Three of these hang a pump casing below the mounting plate of a heated bath, deep enough to stay in the liquid.

- The casing's top plate must hang 97 mm below the mounting plate's underside.
- The three stand on a circle of 41 mm radius round the casing's centre.
- Above, an M4 × 8 screw comes down through the 1.5 mm mounting plate. Below, an M4 stud that carries the casing enters by 7 mm.
- A heater coil surrounds the casing on the same centre. Its inside radius is 47.6 mm.
- The motor gives 25 W at 2,500 rpm, and the casing takes the reaction.
- Lower end in water, glycol or silicone oil, upper end in its vapour, −20 to 200 °C.
- 4,500 a year, three for each bath.

The load is slight. 25 W at 262 rad/s is 0.095 Nm, which shared by three posts at 41 mm is 0.8 N sideways on each. Over 97 mm that bends the threaded section by less than 2 MPa.

Thread and heater therefore set the diameter. At 8 mm there are 2 mm of metal round the M4 thread, and the post's outer side stands at 45 mm radius, 2.6 mm clear of the coil.

Each post is a length of bright 304 bar, faced to 97 mm, drilled, tapped and passivated. The faced ends set the casing's height and hold it square to the plate.

Both ends have 10 mm of thread in a hole drilled 2 mm deeper for the tap. The screw uses 6.5 mm and the stud 7 mm, so neither bottoms before it clamps. With both ends alike the post can't be fitted upside down. Both rims have a 0.4 mm chamfer.

The part in build123d (millimetres):

```python
"""Post."""

from build123d import *

TAP_ROOM, BEVEL = 2, 0.4  # drilled beyond a thread; chamfer of turned pieces
POST_D = 8
POST_L = 97
POST_THREAD = 10
DOWN = (Align.CENTER, Align.CENTER, Align.MAX)
CUT = Mode.SUBTRACT


def holes(plane, spots, d, depth):
    """Holes in the piece being built, from the plane inward."""
    with Locations(plane), Locations(*spots):
        Cylinder(d / 2, depth, align=DOWN, mode=CUT)


UNDER = Plane((0, 0, 0), (1, 0, 0), (0, 0, -1))

with BuildPart() as post:
    Cylinder(POST_D / 2, POST_L, align=DOWN)
    chamfer(post.edges().filter_by(GeomType.CIRCLE), BEVEL)
    for end in (Plane.XY, UNDER.offset(POST_L)):
        holes(end, [(0, 0)], 4, POST_THREAD)
        holes(end, [(0, 0)], 3.3, POST_THREAD + TAP_ROOM)

result = post.part
```
